Each end of a resistance winding is anchored to its ceramic tube, 33 mm in diameter with 1% scatter, by a metal piece that also carries the current onward. It must grip before winding starts, because it takes the wire's tension, and it gives the 1 mm wire a 6 mm weld along the tube. It also offers a flat face, parallel to the tube's axis, on which a 7 mm wide strip is welded between 18.6 and 25.8 mm from that axis. Earthed walls stand 22.5 mm from the axis on three sides; on the fourth a second, like tube with the same metal pieces lies parallel, 51 mm away from axis to axis, with up to 780 V between the two. The current is 5 A rms in hot, dry sand. Volume: 80,000 a year.

A strap with two ears does all of this in one piece. It is sheared from 0.61 × 8 mm stainless strip without scrap and wrapped on a multi-slide. The 8 mm width takes the 6 mm wire weld, and 4.9 mm² carries 5 A at about 1 A/mm².

The loop is rolled to 32.6 mm inside, 0.4 mm under the tube. Drawn tight, its ears are pinched together and spot-welded to each other, so it holds the wire's pull before anything else is attached. The knees, with an inside radius of 1.5 mm, give as the ears close and take up the tube's scatter.

The ears reach 26 mm from the axis. Beyond the knees they are flat from 18.3 mm outward, which covers the whole 7 mm strip. They are longer than the 22.5 mm to the walls, so they must point to the side of the other tube, but not straight at it: 26 + 26 = 52 mm is more than the 51 mm between the axes, and the ears would touch and short the resistor. Each band is therefore turned on its tube until its ears stand 30° off the line between the axes, both turned the same way round. The two pairs of ears then stand face to face, 24 mm apart; their tips clear the other tube's loop by 14 mm and the side wall by 9 mm.

The model, in CadQuery:

```python
"""Band."""

import math

import cadquery as cq

CORE_D = 33
STRIP_T = 0.61
BAND_W = 8
BAND_BITE, KNEE_R = 0.4, 1.5  # the band is rolled this much under the core; its knees give as the ears are pinched shut, and take up 1% of scatter
BAND_R = (CORE_D - BAND_BITE) / 2
EAR_TO = 26
EAR_GAP = 0.04
slit = True


def outline(out):
    """Circle and ears, joined by tangent knees, `out` outside the core side of the strip."""
    r = BAND_R + out
    x = EAR_GAP / 2 + out
    knee = KNEE_R + STRIP_T - out
    knee_x = x + knee
    knee_y = math.sqrt((r + knee) ** 2 - knee_x**2)
    # where the knee meets the circle
    tx, ty = knee_x * r / (r + knee), knee_y * r / (r + knee)
    return (
        cq.Workplane("XY")
        .moveTo(x, EAR_TO)
        .lineTo(x, knee_y)
        .tangentArcPoint((tx, ty), relative=False)
        .threePointArc((0, -r), (-tx, ty))
        .tangentArcPoint((-x, knee_y), relative=False)
        .lineTo(-x, EAR_TO)
        .close()
    )


inside = outline(0) if slit else cq.Workplane("XY").circle(BAND_R)

band = (
    outline(STRIP_T)
    .extrude(BAND_W / 2, both=True)
    .cut(inside.extrude(BAND_W / 2, both=True))
)

result = band
```
